Design the gear that turns free on the short Ø1.0 mm pin of a servo. Datum: underside of its wheel, on the axis; mm, heights upward.

- Input: 9-tooth pinion, module 0.275, 20°, shift 0.55, tip Ø3.28, 6.6 away, with teeth from −0.15 to 2.45. Ratio 4.333:1; put 0.04 backlash in your wheel.
- Output: 26-tooth wheel, module 0.4, 25°, shift −0.35, tip Ø10.9, 6.6 away, from 2.5 to 5.2. Ratio 3.714:1; its backlash is done.
- Underneath, a fixed hood reaches 3.15 from the axis and up to 0.80. On it the pin's seat, Ø2.6, rises to 1.80 and carries the gear.
- Side walls 5.6 from the axis; the cover's pin seat begins at 5.55.

The input pinion is soft nylon and needs all the face width you can give it. Stall torque: 9.5 mN m in, 37 out. Damp, greased. We make 200,000 a year.

The wheel must be wide for the sake of the soft pinion, yet a hood stands where it would go. So the rim reaches down round the hood: the wheel is 2.35 mm thick, with a room of 7.0 x 0.95 mm in its underside. It clears the hood by 0.15 mm above and about 0.35 mm at the side. Rim and web both come to 1.4 mm, which helps the moulding to shrink evenly.

The 7-tooth output pinion carries 37 mN m / 1.4 mm = 26.5 N on a 2.7 mm face. That is too much for unfilled nylon, so the piece is moulded in PA6-GF30. Its hub of 0.56 mm is thick enough for a filled grade.

A deeper cup, 2.9 x 1.85 mm, drops over the pin's seat and rests on it. Above it the bore runs 3.6 mm, with 0.03 mm of play.

The model, in build123d:

```python
"""Second wheel. Wheel and pinion in one moulding, cupped over the hood and the short pin's seat. Its rim takes the whole length of the first pinion."""

import math
from typing import NamedTuple
from build123d import *

class Teeth(NamedTuple):
    """Involute spur teeth, formed in the mould."""

    module: float
    pressure_angle: float
    count: int
    shift: float
    tip_r: float
    root_r: float
    backlash: float = 0.0


def involute(angle):
    return math.tan(angle) - angle


def mesh(module, pressure_angle, counts, centres, shift, tips, clearance):
    """A pinion with this shift, and the wheel that runs with it at these centres."""
    pressure = math.radians(pressure_angle)
    working = math.acos(module * sum(counts) / 2 * math.cos(pressure) / centres)
    both_shifts = sum(counts) * (involute(working) - involute(pressure)) / (2 * math.tan(pressure))
    return (
        Teeth(module, pressure_angle, counts[0], shift, tips[0], centres - tips[1] - clearance),
        Teeth(module, pressure_angle, counts[1], both_shifts - shift, tips[1], centres - tips[0] - clearance, BACKLASH),
    )


BACKLASH = 0.04
SHORT_PIN_CENTRES = 6.6
PINION_1, WHEEL_2 = mesh(0.275, 20, (9, 39), SHORT_PIN_CENTRES, shift=0.55, tips=(1.64, 5.47), clearance=0.07)
PINION_2, WHEEL_3 = mesh(0.4, 25, (7, 26), SHORT_PIN_CENTRES, shift=0.35, tips=(1.9, 5.45), clearance=0.07)
DRAFT = 0.6
LEAD_IN = 0.3
INSIDE_R = 0.3
SEAT_MOUTH_H = 0.2
HOOD_CEILING, HOOD_T = -0.45, 0.8  # over the motor pinion, it carries the short pin
GAP = 0.15
SHORT_PIN_D = 1.0
PIN_PLAY = 0.03
WHEEL_1_LEVEL = -1.5
WHEEL_1_T = 0.9
WHEEL_2_LEVEL, WHEEL_2_T, CUP_2_D, CUP_2_DEPTH = WHEEL_1_LEVEL + WHEEL_1_T + GAP, 2.35, 2.9, 1.85
HOOD_ROOM_D, HOOD_ROOM_DEPTH = 7.0, HOOD_CEILING + HOOD_T + GAP - WHEEL_2_LEVEL  # in the second wheel, whose rim reaches down round the hood
PINION_2_TOP = 5.0
ON_FLOOR = (Align.CENTER, Align.CENTER, Align.MIN)


def lean(height):
    """How far a drafted wall moves in over this height."""
    return height * math.tan(math.radians(DRAFT))


def polar(radius, angle):
    return Vector(radius * math.cos(angle), radius * math.sin(angle))


def all_round(edges, count):
    """The face inside one tooth's edges, repeated round the axis."""
    with BuildSketch() as outline:
        make_face([edge.rotate(Axis.Z, 360 * k / count) for k in range(count) for edge in edges])
    return outline.sketch


def gear_outline(teeth):
    """The first tooth points to +x; each root is one arc, tangent to both flanks."""
    pressure = math.radians(teeth.pressure_angle)
    pitch_r, half_pitch = teeth.module * teeth.count / 2, math.pi / teeth.count
    base_r = pitch_r * math.cos(pressure)
    thickness = teeth.module * (math.pi / 2 + 2 * teeth.shift * math.tan(pressure)) - teeth.backlash

    def half_tooth(radius):
        return thickness / (2 * pitch_r) + involute(pressure) - involute(math.acos(min(base_r / radius, 1)))

    def root_arc(centre_r):
        """For an arc about this point of the gap: its radius, and where it meets the flank, which is radial inside the base circle."""
        gap = half_pitch - half_tooth(base_r)
        if centre_r * math.cos(gap) <= base_r:
            return centre_r * math.sin(gap), centre_r * math.cos(gap)
        radius = base_r * (half_pitch - half_tooth(centre_r))
        return radius, math.hypot(base_r, math.sqrt(centre_r**2 - base_r**2) - radius)

    centre_r = teeth.root_r
    for _ in range(40):
        centre_r = teeth.root_r + root_arc(centre_r)[0]
    foot_r = root_arc(centre_r)[1]
    start_r = max(base_r, foot_r)
    radii = [start_r + (teeth.tip_r - start_r) * part for part in (0, 0.1, 0.3, 0.6, 1)]
    foot = half_tooth(start_r)
    rising, falling = ([polar(r, side * half_tooth(r)) for r in radii] for side in (-1, 1))
    with BuildLine() as tooth:
        for side, flank in ((-1, rising), (1, falling)):
            Spline(*flank)
            if foot_r < base_r:
                Line(polar(foot_r, side * foot), flank[0])
        ThreePointArc(rising[-1], polar(teeth.tip_r, 0), falling[-1])
        ThreePointArc(polar(foot_r, foot), polar(teeth.root_r, half_pitch), polar(foot_r, 2 * half_pitch - foot))
    return all_round(tooth.edges(), teeth.count)


def gear_bore(diameter, mouth, top, lead_in=LEAD_IN):
    """A bore with a lead-in at its lower end."""
    with BuildPart() as bore:
        with Locations((0, 0, mouth)):
            Cylinder(diameter / 2, top - mouth, align=ON_FLOOR)
            Cone(diameter / 2 + lead_in, diameter / 2, min(lead_in, SEAT_MOUTH_H), align=ON_FLOOR)
    return bore.part


height = PINION_2_TOP - WHEEL_2_LEVEL
with BuildPart() as gear:
    extrude(gear_outline(WHEEL_2), WHEEL_2_T)
    extrude(gear_outline(PINION_2), height)
    with BuildPart(mode=Mode.SUBTRACT) as hood_room:
        Cone(HOOD_ROOM_D / 2, HOOD_ROOM_D / 2 - lean(HOOD_ROOM_DEPTH), HOOD_ROOM_DEPTH, align=ON_FLOOR)
        fillet(hood_room.edges().sort_by(Axis.Z)[-1], INSIDE_R)
    Cylinder(CUP_2_D / 2, CUP_2_DEPTH, align=ON_FLOOR, mode=Mode.SUBTRACT)
    add(gear_bore(SHORT_PIN_D + PIN_PLAY, CUP_2_DEPTH, height), mode=Mode.SUBTRACT)

result = gear.part
```
